Two lengthwise members, 480 mm apart, carry the middle of an octagonal landing deck, 1,200 mm across its flats. Counted rearwards from the deck's middle, 20 mm high cross ribs join them at ±70, ±330, ±575 and +180 mm, and stubs for the outer frame leave them at ±180 and ±420 mm; the pair of ribs at ±70 mm, 40 mm wide, leads to the central support. The skin lies on top with holes for M3 screws at ±200 and ±560 mm, and its folded rim begins to bend 594 mm from the middle. Cable clips for M4 screws hang below at −200, +149 and +235 mm. A person of 1000 N may sit on the front edge; two members a year.

Each spar is a cantilever from the inner ribs to the deck's edge. With the person midway between them it takes 500 N × 510 mm, or 255 N m. A 20 × 20 × 3 box tube has a section modulus of about 950 mm³, so it would see some 270 MPa. Someone right above one spar could double the stress unless the ribs share the load: to 540 MPa, where S355 yields at 355. So the tube is 40 × 20 × 3, laid flat, with a section modulus of about 1,820 mm³: that gives 280 MPa with no help from the ribs, and 140 MPa with the person midway. The 280 MPa rules out S235 and suits S355. A load right above one spar must still be tested. Each side of the tube stands 10 mm further out than a 20 mm wide tube's, so the designers of the pieces that meet it are asked to end them 10 mm sooner: the ribs are then 440 mm long instead of 460, the stubs 71 mm instead of 81, and the two plates in the corners between the right spar and its ribs, which hold the actuators that tilt the deck, 85 mm instead of 95. The 20 mm height also lines up with the ribs, which weld on flush.

The tube is sawn to 1,176 mm, so each end stops 6 mm short of the bend in the skin's front or rear rim. Its outer corners lie under the octagon's slanted sides, and would pass the bend there by 5.6 mm. So they are cut back 10 mm at 45° after welding, and stop 1.4 mm short of it.

Four M3 threads on top hold the skin and three M4 threads below hold the clips; the 3 mm wall is thick enough to tap. They are drilled after welding, so heat doesn't shift them. Both spars get the same holes, although the left one uses only one of the lower three, so only the cut corners tell left from right. As these too are made after welding, both tubes are sawn alike.

The part in CadQuery (millimetres):

```python
"""Deck spar. It lies along x, which counts rearwards from the deck's middle; z = 0 is half-way up the tube.
This is the right spar, with y to the left; the left one is its mirror image.
The places in DECK_CLIPS are the deck's own: x to the right, y rearwards."""

import cadquery as cq

X = cq.Vector(1, 0, 0)
Y = cq.Vector(0, 1, 0)
LOOM_D = 18
WIDE = (40, 20, 3)  # the section of the spars and the main ribs lies flat and leads the outer frame's load to the pedestal
SPAR_X, SPAR_L, SPAR_SCREWS = 240, 1176, (-560, -200, 200, 560)
END_CUT = 10  # off the outer end corners, at 45 degrees, to clear the skin's slanted rim
SKIN_SCREW = 3
PEDESTAL = (100, 100, 3)
MAIN_Y = (PEDESTAL[0] + WIDE[0]) / 2  # the two main ribs are welded to the walls of the pedestal, the central support
STAY_Y = 180
SWITCH_LEAD = 4
TRUNK_D = 10
LEAD_D, LOOM_Y = 6, STAY_Y + 12  # a lead's diameter; the line of the loom's screws
DECK_CLIPS = {  # they hold every cable up under the frame: size, screw, and the way from it to the cable
    "left switch": (SWITCH_LEAD, (-SPAR_X, 149), -Y), "right switch": (SWITCH_LEAD, (SPAR_X, 149), -Y),
    "front lead": (LEAD_D, (SPAR_X, -200), -X), "front hank": (2 * LEAD_D, (116, -MAIN_Y), -Y), "front run": (LEAD_D, (76, MAIN_Y), -X),
    "rear lead": (LEAD_D, (SPAR_X, 235), -Y), "trunk": (TRUNK_D, (116, MAIN_Y), -X),
    "loom start": (LEAD_D + SWITCH_LEAD, (140, LOOM_Y), -Y), "loom middle": (LOOM_D, (24, LOOM_Y), -Y), "loom end": (LOOM_D, (-36, LOOM_Y), -Y)}


def holes(d, spots, top, deep):
    """Upright holes from the height top down."""
    return cq.Workplane("XY", origin=(0, 0, top)).pushPoints(spots).circle(d / 2).extrude(-deep)


def box_section(w, h, wall):
    """The section of a box tube that lies along x."""
    return (
        cq.Sketch()
        .rect(w, h)
        .vertices()
        .fillet(wall)
        .reset()
        .rect(w - 2 * wall, h - 2 * wall, mode="s")
    )


SPAR_CLIPS = sorted({y for _, (x, y), _ in DECK_CLIPS.values() if abs(x) == SPAR_X})

spar = cq.Workplane("YZ", origin=(-SPAR_L / 2, 0, 0)).placeSketch(box_section(*WIDE)).extrude(SPAR_L)
for s in (-1, 1):  # front and rear corner, cut after welding
    end, side = s * SPAR_L / 2, -WIDE[0] / 2
    corner = (
        cq.Workplane("XY", origin=(0, 0, -WIDE[1] / 2))
        .polyline([(end - s * END_CUT, side), (end, side), (end, side + END_CUT)])
        .close()
        .extrude(WIDE[1])
    )
    spar = spar.cut(corner)
spar = spar.cut(holes(SKIN_SCREW, [(y, 0) for y in SPAR_SCREWS], WIDE[1] / 2, WIDE[2]))
spar = spar.cut(holes(4, [(y, 0) for y in SPAR_CLIPS], WIDE[2] - WIDE[1] / 2, WIDE[2]))

result = spar
```
